A flat 20-way cable rolls back and forth between a robot's fixed beam and its moving carriage. It needs a firm grip at each end of the loop, so that the bending never reaches the connectors.

What the grip has to suit:

- ribbon 25.4 mm wide and 0.9 mm thick, lying flat on a metal face;
- two M3 threads in that face, 31 mm apart, one on each side of the ribbon;
- travel of 330 mm at up to 400 mm/s, many times a day;
- insulation that must not be crushed, however hard the screws are tightened.

The robot uses two, one on the beam and one upside down under the carriage, which makes 120 a year.

The danger is a technician overtightening the screws, so the squeeze has to be built into the part. I make a small 6061 bar with a rebate 26 mm wide and 0.8 mm deep. When its ends seat on the metal, the 0.9 mm ribbon is pressed by 0.1 mm and no more.

The bar is 39 mm long, which leaves a 6.5 mm foot at each end around a 3.4 mm screw hole. It is 8 mm wide along the ribbon and 4 mm thick, with 3.2 mm of metal over the cable.

Rebate and holes are milled from the same side in one set-up, and tumbling takes the burrs off the edges that touch the insulation. The bar is symmetrical, so it fits either place and either way round, as long as the rebate faces the ribbon.

CAD program (FreeCAD, mm):

```python
"""Ribbon clamp. Grips the ribbon at each end of its rolling loop"""

import FreeCAD as App
import Part
from FreeCAD import Vector

SIDES = (-1, 1)
CLEARANCE = {3: 3.4, 4: 4.5}
RIBBON_T = 0.9
RIBBON_SQUEEZE = 0.1
BAR_L, BAR_W, BAR_T, BAR_PITCH, BAR_REBATE = 39, 8, 4, 31, 26  # the ribbon's clamps


def box_on_base(x, y, z):
    """A box centred on the z axis, standing on z = 0."""
    return Part.makeBox(x, y, z, Vector(-x / 2, -y / 2, 0))


bar_holes = [Vector(0, s * BAR_PITCH / 2, 0) for s in SIDES]

bar = box_on_base(BAR_W, BAR_L, BAR_T)
bar = bar.cut(box_on_base(BAR_W, BAR_REBATE, RIBBON_T - RIBBON_SQUEEZE))
for p in bar_holes:
    bar = bar.cut(Part.makeCylinder(CLEARANCE[3] / 2, BAR_T, p))

result = bar.removeSplitter()
Part.show(result)
```
